Background: a 60 mm pin holds the tilt cylinder's base between two lugs on a rock breaker's arm. Left alone, the pin would turn in the lugs and creep out.

Requirements:
- Stop the pin from turning and from moving endways, with one M16 bolt in a thread that one lug has, 95 mm from the pin's axis.
- The pin's end stands 15.9 mm out of that lug. A grease nipple in the middle of its end face must stay within reach.
- The cylinder loads the pin with 155 kN. Assume a friction of 0.15 in its bush.
- The pin has to come out on site with hand tools.
- Mud, spray and hammer shocks.
- One per machine, 40 a year.

Friction tries to turn the pin with 155 kN × 0.15 × 0.03 m = 0.7 kN m. At the bolt, 95 mm out, that is 7.3 kN, little for an M16. So a plain plate arm will do, welded to the pin's end and bolted to the lug. Take out one bolt, and flag and pin draw out together.

I laser cut it from 15.88 mm S355. That matches the pin's projection, so the end face lies flush and the nipple stays open to a grease gun or line. The bolt presses on the hole's edge with 7,300 / (16 × 15.88) = 29 MPa.

The outline is a 52 radius round the pin and a 26 radius round the bolt, joined by straight tangents. The pin's hole is 60.2, to slip on before welding. The bolt's is 18, which takes up the error in the thread's place. Tumbling breaks the edges.

The part in FreeCAD (millimetres):

```python
"""Small flag."""

import math
import FreeCAD as App
import Part
from FreeCAD import Vector

T16 = 15.88
WELD_GAP = 0.4  # half of this is added to the pin's 60 for the diameter of its hole
SMALL = 60
FLAG_R = 52
FLAG_ARM = 95
FLAG_TIP = 26


def polar(origin, length, angle):
    return origin + Vector(length * math.cos(math.radians(angle)), length * math.sin(math.radians(angle)), 0)


pin = SMALL

centre = Vector(0, 0, 0)
tip = Vector(FLAG_ARM, 0, 0)

# the straight sides touch both circles at this angle from the x axis
touch = math.degrees(math.acos((FLAG_R - FLAG_TIP) / FLAG_ARM))
big_low, big_high = polar(centre, FLAG_R, -touch), polar(centre, FLAG_R, touch)
tip_low, tip_high = polar(tip, FLAG_TIP, -touch), polar(tip, FLAG_TIP, touch)

outline = Part.Wire([
    Part.LineSegment(big_low, tip_low).toShape(),
    Part.Arc(tip_low, polar(tip, FLAG_TIP, 0), tip_high).toShape(),
    Part.LineSegment(tip_high, big_high).toShape(),
    Part.Arc(big_high, polar(centre, FLAG_R, 180), big_low).toShape(),
])
plate = Part.Face(outline).extrude(Vector(0, 0, T16))

bores = [
    Part.makeCylinder((pin + WELD_GAP / 2) / 2, T16 + 2, centre - Vector(0, 0, 1)),
    Part.makeCylinder(18 / 2, T16 + 2, tip - Vector(0, 0, 1)),
]

result = plate.cut(bores)
Part.show(result)
```
